Floor of a small tracked robot of about 0.84 kg, used indoors; 3,000 a year. It locates the hull's upright plates. Sizes in mm from the hull's centre, x sideways, y rearward.

- Side covers, 5 thick, at x = ±28: tabs 11 long at y = -17 and 28; screws at y = ±45.
- Lamp walls, 5 thick, at x = ±23: tab 11 long at y = 6.
- Motor plate, 5 thick: tab 20 wide at y = 72.25.
- Computer plate, 3 thick, at x = 9: tabs 6 long at y = -20 and 30; screw at y = -34.5.
- Head bracket, 5 thick, at x = -3.4: tab 6 long at y = -34; screw at y = -60.8.
- Line sensor: eyes at x = 0 and ±19.5, y = -47.5; screw at x = -11.5.
- All screws are M3.
- Room: 36 each side between the tracks, and 14.3 each side behind y = 57. The head's cheeks swing ahead of y = -57.5, at x = ±17 to ±23.

Seven upright plates meet here, so the part is a pattern of slots, and a laser cuts it from 5 mm cast acrylic without tooling. Slots are 0.3 mm over their tabs, to go together by hand. Cast sheet can be off its nominal thickness by more than that, so each batch of both gauges is measured, and THIN and THICK are set to it before cutting.

The body is 61 mm wide, flush with the covers' outsides. A cover's slot would break through that edge, since it reaches 30.65 mm from the middle. Lugs out to 35 mm close it with 4.35 mm of acrylic. Smaller lugs, out to 32 mm, leave 2.2 mm outside the cover screws' holes, where the plain edge would leave 0.7 mm. Cover and wall slots lie at different y, so no thin web remains between them.

At the rear only a 28 mm tongue goes on, to the motor plate's slot. At the front a 15 mm nose under the bracket passes between the swinging cheeks and takes the bracket's screw.

Three 8 mm square windows let the line sensor see the floor. Screw holes are 3.6 mm. A larger window lies in the middle.

CAD program (build123d, mm):

```python
"""Bottom plate."""

from build123d import *

THIN, THICK = 3, 5  # the two gauges of acrylic
PLAY = 0.3
NIP = 0.2  # cross plates are so much wider than the standoffs beside them, so that the screws clamp them
M3_HOLE_THICK = 3.6  # in 5 mm sheet
PITCH = 9.25
RUN_LINKS = 14
AXLE_Y = RUN_LINKS * PITCH / 2
HULL_IN = 25.5
HULL_OUT = HULL_IN + THICK
WALL_IN = HULL_IN - THICK
MID_Y = 6  # middle of the lamp walls
TAB = 11
FLOOR_FRONT, FLOOR_REAR = -57.5, 56
COVER_TAB_YS, LUG_L, LUG_X = (-17, 28), 19, 35
TONGUE_W, TONGUE_END, TONGUE_TAB = 28, 78.5, 20
FLOOR_SCREW_YS = (-45, 45)
FLOOR_SCREW_LUG = (64, 9)
NOSE_W = 15
FLOOR_NOSE_Y = -70
FLOOR_WINDOW = (-9.5, 4.5, -26, 27)
MOTOR_H = 10
TAIL_Y = AXLE_Y + MOTOR_H / 2  # front of the motor plate
CARRIER_X = 7.5
CARRIER_SCREW_Y = -34.5
CARRIER_MID = CARRIER_X + THIN / 2
CARRIER_TAB_YS = (-20, 30)
SHORT_TAB = 6
LINE_Y = -47.5
LINE_SCREW_X = 11.5
LINE_EYES = (-19.5, 0, 19.5)
LINE_WINDOW = (8, 8)
HORN_TOP = 11.7
HEAD_POST_L = 35
HEAD_IN = (HEAD_POST_L + NIP) / 2
BRACKET_X = HORN_TOP - HEAD_IN  # its right face, where the servo's ears lie
BRACKET_MID = BRACKET_X + THICK / 2
BRACKET_SCREW_Y = -60.8
BRACKET_TAB_Y = -34
SUB = Mode.SUBTRACT
SIDES = (-1, 1)  # right, left
FLOOR_SCREWS = [(s * (HULL_IN + THICK / 2), y) for s in SIDES for y in FLOOR_SCREW_YS]


def profile(points):
    """A face through the points; a third number rounds that corner."""
    if sum(a[0] * b[1] - b[0] * a[1] for a, b in zip(points, points[1:] + points[:1])) < 0:
        points = points[::-1]
    with BuildSketch(mode=Mode.PRIVATE) as face:
        Polygon(*[p[:2] for p in points], align=None)
        for x, y, r in (p for p in points if len(p) == 3):
            fillet(face.vertices().sort_by_distance((x, y, 0))[0], r)
    return face.sketch


def mirrored(half):
    """An outline from its half at +x."""
    return half + [(-p[0], *p[1:]) for p in half[::-1]]


def box(x0, x1, y0, y1, mode=Mode.ADD):
    with Locations(((x0 + x1) / 2, (y0 + y1) / 2)):
        Rectangle(abs(x1 - x0), abs(y1 - y0), mode=mode)


def holes(d, *places):
    with Locations(*places):
        Circle(d / 2, mode=SUB)


def slots(w, h, *places, play=PLAY):
    """Openings for tabs of w x h."""
    with Locations(*places):
        Rectangle(w + play, h + play, mode=SUB)


def narrow_slots(length, *places, play=PLAY):
    """For tabs of the thin sheet in the thick one."""
    slots(THIN, length, *places, play=play)
    holes(M3_HOLE_THICK, *places)  # room for the beam at the middle


nose = NOSE_W / 2
with BuildPart() as plate:
    with BuildSketch():
        add(profile(mirrored([(HULL_OUT, FLOOR_FRONT, 1), (HULL_OUT, FLOOR_REAR, 1), (TONGUE_W / 2, FLOOR_REAR), (TONGUE_W / 2, TONGUE_END, 2)])))
        with Locations(*[(0, y) for y in COVER_TAB_YS]):
            add(profile(mirrored([(LUG_X - 2, -LUG_L / 2), (LUG_X, 2 - LUG_L / 2), (LUG_X, LUG_L / 2 - 2), (LUG_X - 2, LUG_L / 2)])))
        with Locations(*[(0, y) for y in FLOOR_SCREW_YS]):
            RectangleRounded(*FLOOR_SCREW_LUG, 1.4)
        with Locations((BRACKET_MID, 0)):
            add(profile(mirrored([(nose - 4, FLOOR_NOSE_Y), (nose, FLOOR_NOSE_Y + 4), (nose, FLOOR_FRONT)])))
        slots(THICK, TAB, *[(s * (HULL_IN + THICK / 2), y) for s in SIDES for y in COVER_TAB_YS])
        slots(THICK, TAB, *[(s * (WALL_IN + THICK / 2), MID_Y) for s in SIDES])
        slots(TONGUE_TAB, THICK, (0, TAIL_Y + THICK / 2))
        slots(THICK, SHORT_TAB, (BRACKET_MID, BRACKET_TAB_Y))
        narrow_slots(SHORT_TAB, *[(CARRIER_MID, y) for y in CARRIER_TAB_YS])
        box(*FLOOR_WINDOW, SUB)
        with Locations(*[(x, LINE_Y) for x in LINE_EYES]):  # the line sensor's eyes reach through these, to 9 above the floor
            Rectangle(*LINE_WINDOW, mode=SUB)
        holes(M3_HOLE_THICK, (BRACKET_MID, BRACKET_SCREW_Y), (CARRIER_MID, CARRIER_SCREW_Y), (-LINE_SCREW_X, LINE_Y), *FLOOR_SCREWS)
    extrude(amount=THICK)

result = plate.part
```
